At each end of a robot track's two beams a plate holds the rubber buffer that catches the carriage. The beam's end is 120 wide and 170 high, with M16 threads 34 deep at ±26 mm from its centre line, 30 and 130 above its underside. The buffer, 60 mm in diameter, sits on the plate's inner face, centred 278 above that underside, on an M10 stud 28 long. A hit pushes it outward with up to 8.3 kN. The plate may stand out at most 60 mm from the beam's end, screw heads included. We need 600 a year, for a shop with coolant mist.

The buffer pushes 148 mm above the upper pair of screws, so the plate is a short cantilever with a moment of 1,230 N m. It is sawn from bright flat bar, 120 x 40, in S235; the bar's width matches the beam, and only holes remain to be machined. At the upper screws the 28 mm counterbores leave 64 mm of width, and 64 x 40² / 6 gives 72 MPa. Half the thickness would give 288, above yield. The counterbores are 18 deep and hide the M16 heads, so nothing stands out beyond the 40 mm. The plate is 305 high, which backs nearly all of the buffer's 60 mm face. The buffer's hole is drilled through and tapped 32 deep from the inside, so the stud doesn't bottom. Zinc protects it.

The model, in build123d:

```python
"""End plate. Its inner face lies on y = 0."""

from build123d import *

SIDES = (-1, 1)
TAP_DRILL = {4: 3.3, 5: 4.2, 6: 5, 8: 6.8, 10: 8.5, 12: 10.2, 16: 14, 24: 22}
CLEAR = {4: 4.5, 5: 5.5, 6: 6.6, 8: 9, 10: 11, 12: 13.5, 16: 17.5}
COUNTERBORE = {6: (11, 7), 8: (15, 9), 10: (18, 11), 16: (28, 18)}  # diameter, depth
BEAM_W = 120
SLOT_HEIGHTS = (30, 130)
PORT_X = 26
PORT_THREAD = 16
END_H, END_T = 305, 40
BUFFER_TAP = 32
BUFFER_UP = 278
HIGH = (Align.CENTER, Align.CENTER, Align.MAX)


def turned(outline):
    """A solid of revolution about z from (radius, z) corners."""
    with BuildPart() as p:
        with BuildSketch(Plane.XZ):
            Polygon(*outline, align=None)
        revolve(axis=Axis.Z)
    return p.part


def screw_hole(size, through, sink=None):
    """The room of a counterbored clearance hole, downward from z = 0."""
    d, deep = COUNTERBORE[size][0], sink or COUNTERBORE[size][1]
    return turned([(0, 0), (d / 2, 0), (d / 2, -deep), (CLEAR[size] / 2, -deep), (CLEAR[size] / 2, -through), (0, -through)])


def facing(at, way):
    """A place whose z points the given way."""
    return Plane(at, z_dir=way).location


with BuildPart() as p:
    Box(BEAM_W, END_T, END_H, align=(Align.CENTER, Align.MIN, Align.MIN))
    with Locations(*[facing((s * PORT_X, END_T, h), (0, 1, 0)) for s in SIDES for h in SLOT_HEIGHTS]):
        add(screw_hole(PORT_THREAD, END_T), mode=Mode.SUBTRACT)
    with Locations(facing((0, 0, BUFFER_UP), (0, -1, 0))):
        Hole(TAP_DRILL[10] / 2, END_T)
        Cylinder(10 / 2, BUFFER_TAP, align=HIGH, mode=Mode.SUBTRACT)

result = p.part
```
